Two of these carry the shells of a digging grab, one at each end of its frame. Heights count from the pivots, depths outward from the inner thrust face.

- Each pivot, 130 mm from the middle, has a 54.94 mm stub pin, pushed in from outside, with a 126 mm head held by three M14 screws on a 48 mm radius.
- A bush flange of 88 mm runs against the inner face round each pin.
- The frame's end plate, 10 mm thick, stands on your upper edge at height 66, from depth 2 to 12, and reaches 168 mm to each side.
- The shell swings round you in a hollow of 78 mm radius, whose wall meets its floor, at depth -9.5, in a 22 mm round. Nothing may stand further in than depth -9.

Stalled bites, 250,000 of them, pull the pins apart with 85 kN each at depth -25; a jammed shell doubles that. The shells must slide in from below. Yearly need: 800.

The pins hang inward, so the bridge between them bends as well as stretches. It is 70 mm high. At 50 mm thick it sees 24 MPa of pull, 65 MPa of bending in its plane and 122 MPa across it, about 210 MPa before the notch of its 30 mm fillets. At 42 mm the sum is near 300 MPa.

So I start from 50 mm S355 plate, keep it full over the middle 90 mm, with the extra 8 mm inward, and ramp down to 42 mm at the thrust faces. It welds readily, but a jammed shell could bend it for good: the sum doubles to about 420 MPa, and S355 this thick yields at 335. So before it is made, the 50 mm plate must change to S690QL, which yields at 690 MPa and is welded with preheat.

Round the pivots the outline has a 72 mm radius, 6 mm clear of the hollow's wall and, with its inner edge bevelled, 2.9 mm clear of the round at the floor. The outline is cut; inner faces and ramps are milled after welding, so they end up true. The lower inner edge is bevelled to lead the shells in. The M14 holes are blind, which leaves the thrust faces whole.

The part in FreeCAD (millimetres):

```python
"""Bearing plate. z = 0 lies on its inner faces, which take the shells' end thrust."""

import math
import FreeCAD as App
import Part
from FreeCAD import Vector

LEAD = 1  # lead-in chamfer
BREAK = 0.5  # open cut edges are broken before painting
PIVOT_X = 130  # from the middle to each pivot
BEARING_T = 42
BEARING_LEAD = 2
SWELL_T, SWELL_X, SWELL_END = 8, 45, 80  # the overhung pins bend the bridge between them, so it is thicker on its inner side, and ramps down to the thrust faces
CAP_SEAT_R, CAP_SEAT = 74, 2
CAP_SEAT_BREAK_L = 56  # of the broken edge where a seat runs out at the top
LEG_FOOT = (168, 66)
BEARING_R, BRIDGE_Z, BRIDGE_FILLET = 72, -4, 30
PIVOT_D = 55
CAP_THREAD, CAP_CORE = 26, 31  # blind holes
CAP_SCREW_R = 48


def polar(r, angle, centre=(0, 0)):
    return Vector(centre[0] + r * math.cos(math.radians(angle)), centre[1] + r * math.sin(math.radians(angle)), 0)


def heading(a, b):
    return math.degrees(math.atan2(b[1] - a[1], b[0] - a[0]))


CAP_SCREWS = [polar(CAP_SCREW_R, a) for a in (90, 210, 330)]

# the arc round a pivot runs from the bridge fillet to where the leg's flank touches it
reach = math.dist(LEG_FOOT, (PIVOT_X, 0))
touch_angle = heading((PIVOT_X, 0), LEG_FOOT) - math.degrees(math.acos(BEARING_R / reach))
fillet_y = BRIDGE_Z - BRIDGE_FILLET
fillet_centre = (PIVOT_X - math.sqrt((BEARING_R + BRIDGE_FILLET)**2 - fillet_y**2), fillet_y)
fillet_angle = heading((PIVOT_X, 0), fillet_centre)


def polygon(points):
    return Part.Face(Part.makePolygon(points + points[:1]))


def turned(profile, at):
    """The solid of revolution of (radius, length) points."""
    face = polygon([Vector(r, 0, z) for r, z in profile])
    return face.revolve(Vector(0, 0, 0), Vector(0, 0, 1), 360).translated(at)


def tapping(at, d, pitch, thread, depth):
    """A blind tapped hole: the thread at its major diameter, and the core hole beyond."""
    core = d - pitch
    return turned([(0, 2), (d / 2, 2), (d / 2, -thread), (core / 2, -thread), (core / 2, -depth), (0, -depth - 0.3 * core)], at)


def bearing_outline():
    def mirrored(p):
        return Vector(-p.x, p.y, p.z)

    foot = Vector(LEG_FOOT[0], LEG_FOOT[1], 0)
    touch = polar(BEARING_R, touch_angle, (PIVOT_X, 0))
    low = Vector(PIVOT_X, -BEARING_R, 0)
    joint = polar(BEARING_R, fillet_angle, (PIVOT_X, 0))
    middle = polar(BRIDGE_FILLET, (fillet_angle + 180 + 90) / 2, fillet_centre)
    under = Vector(fillet_centre[0], BRIDGE_Z, 0)
    curves = [
        Part.LineSegment(mirrored(foot), foot),
        Part.LineSegment(foot, touch),
        Part.Arc(touch, low, joint),
        Part.Arc(joint, middle, under),
        Part.LineSegment(under, mirrored(under)),
        Part.Arc(mirrored(under), mirrored(middle), mirrored(joint)),
        Part.Arc(mirrored(joint), mirrored(low), mirrored(touch)),
        Part.LineSegment(mirrored(touch), mirrored(foot)),
    ]
    return Part.Face(Part.Wire([c.toShape() for c in curves]))


def rim_break(z):
    """Breaks the edge round the right pivot, where the seat of the cap runs out."""
    pivot, axis = Vector(PIVOT_X, 0, 0), Vector(0, 0, 1)
    face = polygon([Vector(PIVOT_X + BEARING_R + r, 0, z + h) for r, h in ((-2 * BREAK, BREAK), (BREAK, -2 * BREAK), (BREAK, BREAK))])
    face.rotate(pivot, axis, fillet_angle)
    return face.revolve(pivot, axis, touch_angle - fillet_angle)


seat, end = BEARING_T - CAP_SEAT, PIVOT_X + BEARING_R
plate = bearing_outline().translated(Vector(0, 0, -SWELL_T)).extrude(Vector(0, 0, SWELL_T + BEARING_T))
inner_edges = [e for e in plate.Edges if e.CenterOfMass.z < -SWELL_T + 0.01 and e.CenterOfMass.y < LEG_FOOT[1] - 1]
plate = plate.makeChamfer(SWELL_T + BEARING_LEAD, inner_edges)

for side in (-1, 1):
    ramp = polygon([Vector(side * x, -BEARING_R, z) for x, z in ((SWELL_X, -SWELL_T), (end, -SWELL_T), (end, 0), (SWELL_END, 0))])
    plate = plate.cut(ramp.extrude(Vector(0, 2 * BEARING_R, 0)))

plate = plate.makeChamfer(BREAK, [e for e in plate.Edges if e.CenterOfMass.z > BEARING_T - 0.01])

rim = rim_break(seat)
plate = plate.cut(rim)
plate = plate.cut(rim.mirror(Vector(0, 0, 0), Vector(1, 0, 0)))

for x in (-PIVOT_X, PIVOT_X):
    at = Vector(x, 0, seat)
    plate = plate.cut(turned([(0, 0), (CAP_SEAT_R, 0), (CAP_SEAT_R, CAP_SEAT - BREAK), (CAP_SEAT_R + 2 * BREAK, CAP_SEAT + BREAK), (0, CAP_SEAT + BREAK)], at))
    plate = plate.cut(turned([(0, -seat - SWELL_T), (PIVOT_D / 2, -seat - SWELL_T), (PIVOT_D / 2, -LEAD), (PIVOT_D / 2 + 2 * LEAD, LEAD), (0, LEAD)], at))
    corner = Vector(x - CAP_SEAT_BREAK_L / 2, LEG_FOOT[1], seat)
    diamond = polygon([corner + Vector(0, y, z) for y, z in ((-BREAK, 0), (0, -BREAK), (BREAK, 0), (0, BREAK))])
    plate = plate.cut(diamond.extrude(Vector(CAP_SEAT_BREAK_L, 0, 0)))
    for screw in CAP_SCREWS:
        plate = plate.cut(tapping(at + screw, 14, 2, CAP_THREAD, CAP_CORE))

result = plate.removeSplitter()
Part.show(result)
```
